- Stops infrared light from a camera's own emitters leaking sideways into its lens.
- Datum: front face of the emitters' circuit board, on the lens axis.
- An opaque hood ends 2 mm in front of the board. Its rear rim is 33.6 x 24.6 mm outside and 26.4 x 17.4 mm inside.
- The lens, 14 mm wide, passes through the middle. It is focused and glued, so nothing may push it noticeably.
- A daylight sensor sits 11.5 mm to one side. A light pipe 1.5 mm wide comes to within 1.3 mm of the board there and must stay open to the sensor.
- Emitters: centres 17 mm below the axis; they must stay uncovered.
- The gap varies with the stack of parts behind it.
- Inside a sealed housing, -25 to 45 °C; 50,000 a year.

The gap is nominally 2 mm but varies, and the lens must not be loaded. That calls for something soft: closed-cell black foam, 3 mm thick, squeezed by a third. It fills the gap when the stack comes out a little long or short.

At 32.4 x 23.4 mm it covers 3 mm of the hood's rim all round and ends 11.7 mm below the axis, clear of the emitters.

The middle hole is 13.6 mm, 0.2 mm tight on each side of the lens, so the foam closes on the barrel with hardly any force. A second hole of 3 mm keeps the light pipe's end and the sensor free. The strips between the two holes and out to the edge are both 3.2 mm, wider than the foam is thick, so it cuts cleanly on a steel-rule die.

The model, in CadQuery:

```python
"""Light seal."""

import cadquery as cq

FRAME_W = 30.4
FRAME_H = 21.4
SENSOR_X = -11.5
LENS_D = 14
FOAM_T = 3

FOAM_SIZE, FOAM_HOLES = (FRAME_W + 2, FRAME_H + 2, 5), [((0, 0), LENS_D - 0.4), ((SENSOR_X, 0), 3)]

w, h, r = FOAM_SIZE
seal = cq.Workplane("XY").rect(w, h).extrude(FOAM_T).edges("|Z").fillet(r)
for place, d in FOAM_HOLES:
    seal = seal.cut(cq.Workplane("XY").moveTo(*place).circle(d / 2).extrude(FOAM_T))

result = seal
```
